This beam carries one rail of an overhead carriage in a panel stacker. Positions are from mid-length and from the beam's axis.

- It fits between two end plates whose inner faces are 5,188 mm apart, and rests on seats 140 mm wide centred 2,530 mm either side.
- On top, a welded rail strip 40 mm wide lies 20 mm off the axis, and a rack strip 15 mm wide about as far off on the other side.
- The carriage, whose drives overhang on the tray side, puts 3.8 kN on it anywhere along the rail. Sag from that load: 6 mm at most.
- Two cable trays hang on the side away from the rail strip, centred at +300 and +1,740 mm. Each has three M6 screws at 640 mm pitch, 13 mm below the axis.
- A cable loom enters the opposite side at -2,390 mm and leaves on the tray side at -480 mm, through grommets for 50 mm holes.
- 20 a year.

Sag decides the section. A 140 × 140 × 6 tube has a second moment of about 9.2 × 10⁶ mm⁴, so 3.8 kN at mid-span of 5,060 mm bends it about 5.3 mm, inside the 6 mm allowed. The stress is only 4.8 kN m / 131 cm³ = 37 MPa.

A closed tube also resists the twist from a rail that sits 20 mm off the axis, and it serves as the cable duct, which saves a separate one.

The beam is S235, sawn to 5,188 mm. Two 50 mm holes, one in each side wall, let the loom in and out. The six tray screws go into M6 threads in the 6 mm wall, because the inside can't be reached once the end plates are on. Everything is drilled in a jig before welding, and the beam is painted with the finished portal.

CAD program (CadQuery, mm):

```python
"""Inner beam, drawn on its side: x runs along it from mid-length, y is up and z points to the trays."""

import cadquery as cq

FRAME_W = 5200
FRAME_H = 3000
PORTAL_D = 560
POST = (140, 140, 6)
BEAM_Z = FRAME_H - POST[1] / 2
PORTAL_END = (PORTAL_D, POST[1], 6)
BEAM_L = FRAME_W - 2 * PORTAL_END[2]
CABLE_HOLE = 50
CABLE_CROSS_X = -2390
CABLE_OUT_X = -480
TRAY_X = (300, 1740)
TRAY_Z = 2866
TRAY_SCREWS, TRAY_SCREW_Z = (640, 3), 51  # pitch and count


def row(pitch, count=2):
    return [((k - (count - 1) / 2) * pitch, 0) for k in range(count)]


def tube(section, length):
    """Rectangular tube along x, centred on the origin."""
    w, h, wall = section
    outer = cq.Workplane("XY").box(length, w, h).edges("|X").fillet(2 * wall)
    inner = cq.Workplane("XY").box(length, w - 2 * wall, h - 2 * wall).edges("|X").fillet(wall)
    return outer.cut(inner)


hand = 1

beam = (
    tube(POST, BEAM_L)
    .faces("<Z").workplane(origin=(0, 0, 0))
    .pushPoints([(CABLE_CROSS_X, 0)])
    .hole(CABLE_HOLE, POST[2])
    .faces(">Z").workplane(origin=(0, 0, 0))
    .pushPoints([(CABLE_OUT_X, 0)])
    .hole(CABLE_HOLE, POST[2])
    .faces(">Z").workplane(origin=(0, 0, 0))
    .pushPoints([(middle + x, hand * (TRAY_Z + TRAY_SCREW_Z - BEAM_Z)) for middle in TRAY_X for x, _ in row(*TRAY_SCREWS)])
    .hole(6, POST[2])  # M6 for the tray
)

result = beam
```
